Chain curtains at the front and rear of a mower deck stop thrown stones. The chains hang from a rod; your rail keeps their top links in place, so that strands can't bunch up and open a gap.

The datum is the inner face of the deck's end wall, at its row of five M6 screws, 162.4 mm apart. The rod, 5 mm thick, lies 14 mm behind that face and 5.5 mm above the screw line. On it hang 34 strands at 20.3 mm pitch. Each top link is 12 mm wide fore and aft, of 3 mm wire, and ends 21 mm below the screw line. Three free links hang below it and can swing out 81 mm from it. Knives sweep past 114 mm behind the face, 100 mm from the rod. A whole strand swinging from the rod would reach 106 mm, so the top links must be kept from swinging.

Length available is 696 mm. The screws are driven from outside, and nobody can hold a nut within. We build 600 a year.

Each top link needs its own gate, 34 in a row, and a laser cuts those as easily as one. So the rail is a folded angle of 2 mm DC01, 684 mm long, with a 22 mm wall against the deck and a 26 mm foot below the rod.

The foot's underside lies 13 mm below the screws, so the top links pass through it and the rest hang free, with 81 mm of reach against the 100 mm to the knives. Each slot is 14 × 5 mm, 1 mm clear all round the link, and 15.3 mm of metal stays between slots. They begin 3 mm beyond the bend, less than the usual twice the thickness, 4 mm. Folding may therefore draw their front ends a little toward the bend, which lengthens the slots and leaves the links free. At the back 5 mm of rim closes them.

The wall has five 8.7 mm holes for pressed-in M6 nuts, which answers the missing hand inside. The slots' rims are broken by 0.3 mm where the links rub.

The model, in CadQuery:

```python
"""Curtain rail. An angle, screwed behind the deck's lip. Each strand's top link passes a slot in its foot and hangs on the rod, wholly above the cut; the free links
reach 81 from the top link, and the knives pass 100 from the rod. x = 0 is the lip's inner face, and x points out of the deck; z is the height above the ground
with the deck raised, so the screw line lies at z = 221."""

import math
import cadquery as cq

CLINCH_HOLE = {4: 5.4, 5: 6.4, 6: 8.7}
EDGE_BREAK = 0.3  # brushed onto both faces of the large blanks before they are folded, and drawn on those that a hand meets
DECK_LIP = 208
RAIL_T, RAIL_Y, RAIL_HEIGHT, RAIL_WIDTH, CHAIN_SETBACK = 2, 342, 22, 26, 14
STRANDS = 34
STRAND_PITCH = 20.3
CHAIN_WIRE = 3
CHAIN_WIDTH = 12
LIP_SCREWS, LIP_SCREW_PITCH, LIP_SCREW_Z = 5, 8 * STRAND_PITCH, 221

inner = RAIL_T
outer = inner + RAIL_T
bend_z = DECK_LIP + outer
diagonal = math.sqrt(0.5)

# The foot, with a slot for each strand
slots = (
    cq.Workplane("XY", origin=(-CHAIN_SETBACK, 0, DECK_LIP))
    .rarray(1, STRAND_PITCH, 1, STRANDS)
    .rect(CHAIN_WIDTH + 2, CHAIN_WIRE + 2)
    .extrude(RAIL_T)
)
slot_rims = cq.selectors.BoxSelector(
    (1 - RAIL_WIDTH, 1 - RAIL_Y, DECK_LIP - 1),
    (-outer - 1, RAIL_Y - 1, DECK_LIP + RAIL_T + 1),
)
foot = (
    cq.Workplane("XY", origin=(-RAIL_WIDTH, 0, DECK_LIP))
    .box(RAIL_WIDTH - outer, 2 * RAIL_Y, RAIL_T, centered=(False, True, False))
    .faces("|Z")
    .edges("not >X")
    .chamfer(EDGE_BREAK)
    .cut(slots)
    .faces("|Z")
    .edges(slot_rims)
    .chamfer(EDGE_BREAK)
)

# The upright leaf, with round holes for the lip's screws
holes = (
    cq.Workplane("YZ", origin=(0, 0, LIP_SCREW_Z))
    .rarray(LIP_SCREW_PITCH, 1, LIP_SCREWS, 1)
    .circle(CLINCH_HOLE[6] / 2)
    .extrude(2 * RAIL_T, both=True)
)
leaf = (
    cq.Workplane("XY", origin=(-RAIL_T, 0, bend_z))
    .box(RAIL_T, 2 * RAIL_Y, RAIL_HEIGHT - outer, centered=(False, True, False))
    .faces("|X")
    .edges("not <Z")
    .chamfer(EDGE_BREAK)
    .cut(holes)
)

# The bend between them; its ends are left square
bend = (
    cq.Workplane("XZ")
    .moveTo(-outer, DECK_LIP)
    .threePointArc((-outer + outer * diagonal, bend_z - outer * diagonal), (0, bend_z))
    .lineTo(-RAIL_T, bend_z)
    .threePointArc((-outer + inner * diagonal, bend_z - inner * diagonal), (-outer, DECK_LIP + RAIL_T))
    .close()
    .extrude(RAIL_Y, both=True)
)

result = foot.union(bend).union(leaf)
```
